A prosthetic finger turns 90° on this base, which fixes it to the hand's frame; 4,000 are needed a year. With the knuckle pin as origin, x to the fingertip and z to the palm (mm), a lever 2.6 thick holds the pin by a 2.05 knurl, the pin's 1.99 journals turn in this base, and two links 1.2 thick, their inner faces 4.1 from the middle, turn on M2 shoulder screws at x -5, z 3.5. The frame's seat lies at z -3.3 between rails 5.66 apart and 0.7 high, with M2 screws from below at x -8.4 and -4.1, and behind it the drive's housing offers a flat face at x -10.5 inside a 6 wide slot that ends at x -8.4. At worst the finger pushes the base back with 700 N, in sweat and dirt.

Two M2 screws should not hold 700 N by friction, so the base gets a heel that butts on the housing's face. It is 5.6 mm wide and 2.8 mm high, which makes 45 MPa, and the screws only hold the base down.

Above the foot stand two cheeks, 7.8 mm over all, with a 3.0 mm slot for the lever: 0.2 mm of play a side, and 2.4 mm of steel each. The knuckle eye is reamed to 2.06 mm through both. The link screws thread straight into the cheeks, with a short relief at the mouth so that their shoulders seat. Beside the foot the cheeks are cut up to z -2.4, 0.2 mm clear of the rails.

Stainless 420 can be hardened for the running eye. It resists sweat only fairly, as salt can pit it, so it is passivated and the eye is packed with waterproof grease. The shape is small and stepped, so I cast it by the lost-wax process, mill only foot and heel, ream and tap, harden, and passivate last.

CAD program (CadQuery, mm):

```python
"""Finger base. Its milled heel butts on the housing, which takes the finger's push; its foot stands between the frame's rails."""

import cadquery as cq

RUN = 2.06
CAST_PLAY = 0.2
LEAD_IN = 0.2  # chamfer of an eye
RAIL_H = 0.7
ROCKER = (-5, 3.5)  # where the coupling links turn on the base
TONGUE = 1.3
EAR = 3.9
FORK = TONGUE + CAST_PLAY
DRIVE_AT = (-41, 3)  # in a finger's frame
BLOCK_R = 6.3
CHANNEL_END = 32.6
FOOT_END = 30.5
CHANNEL_Z = (-4.5, 1.5)
FOOT_W = 5.6
BASE_SCREWS = (-8.4, -4.1)

SEAT_Z = DRIVE_AT[1] - BLOCK_R  # where housing and base stand on the frame, in a finger's frame
BASE_FLOOR, BASE_STEP, BASE_REAR = -0.5, SEAT_Z + RAIL_H + CAST_PLAY, DRIVE_AT[0] + FOOT_END
BASE_CHEEK = (DRIVE_AT[0] + CHANNEL_END + 2 * CAST_PLAY, DRIVE_AT[1] + CHANNEL_Z[1])  # the cheeks' rear corner

# cheeks, with their rounded corners
crown = (ROCKER[0] + 0.4, ROCKER[1] + 2.4)
base = (
    cq.Workplane("XZ")
    .polyline([(BASE_CHEEK[0], SEAT_Z), (2.3, SEAT_Z), (2.3, 0.9), crown, BASE_CHEEK])
    .close()
    .extrude(EAR, both=True)
)
for (x, z), radius in [((2.3, SEAT_Z), 1.5), ((2.3, 0.9), 2), (crown, 2)]:
    base = base.edges(cq.selectors.NearestToPointSelector((x, 0, z))).fillet(radius)

# heel
heel = (
    cq.Workplane("XY")
    .box(BASE_CHEEK[0] - BASE_REAR, FOOT_W, BASE_FLOOR - SEAT_Z, centered=(False, True, False))
    .translate((BASE_REAR, 0, SEAT_Z))
)
base = base.union(heel)

# slot between the cheeks
slot = (
    cq.Workplane("XZ")
    .polyline([
        (BASE_REAR, BASE_FLOOR), (-2.9, BASE_FLOOR), (-2.5, BASE_FLOOR - 0.7), (-2.5, SEAT_Z),
        (5, SEAT_Z), (5, 10), (BASE_REAR, 10),
    ])
    .close()
    .extrude(FORK, both=True)
)
base = base.cut(slot)

# steps over the frame's rails
step_y = (EAR + FOOT_W / 2) / 2
steps = (
    cq.Workplane("XY", origin=(0, 0, SEAT_Z))
    .pushPoints([(0, -step_y), (0, step_y)])
    .rect(30, EAR - FOOT_W / 2)
    .extrude(BASE_STEP - SEAT_Z)
)
base = base.cut(steps)

# reamed eye, with a lead-in on the side that its pin comes from
base = (
    base.copyWorkplane(cq.Workplane("ZX", origin=(0, EAR, 0)))
    .cskHole(RUN, round(RUN + 2 * LEAD_IN, 1), 90)
)

# M2 threads for the rocker, each with a drilled relief at its mouth
thread_r, relief_r = 2 / 2, 2.05 / 2
relief_y = EAR - 0.5
thread_y = relief_y - 0.6 * (relief_r - thread_r)
rocker_holes = (
    cq.Workplane("XY", origin=(ROCKER[0], 0, ROCKER[1]))
    .polyline([
        (0, -EAR), (relief_r, -EAR), (relief_r, -relief_y), (thread_r, -thread_y),
        (thread_r, thread_y), (relief_r, relief_y), (relief_r, EAR), (0, EAR),
    ])
    .close()
    .revolve(360, (0, 0), (0, 1))
)
base = base.cut(rocker_holes)

# M2 threads for the base screws
base = (
    base.copyWorkplane(cq.Workplane("XY", origin=(0, 0, BASE_FLOOR)))
    .pushPoints([(x, 0) for x in BASE_SCREWS])
    .hole(2)
)

result = base
```
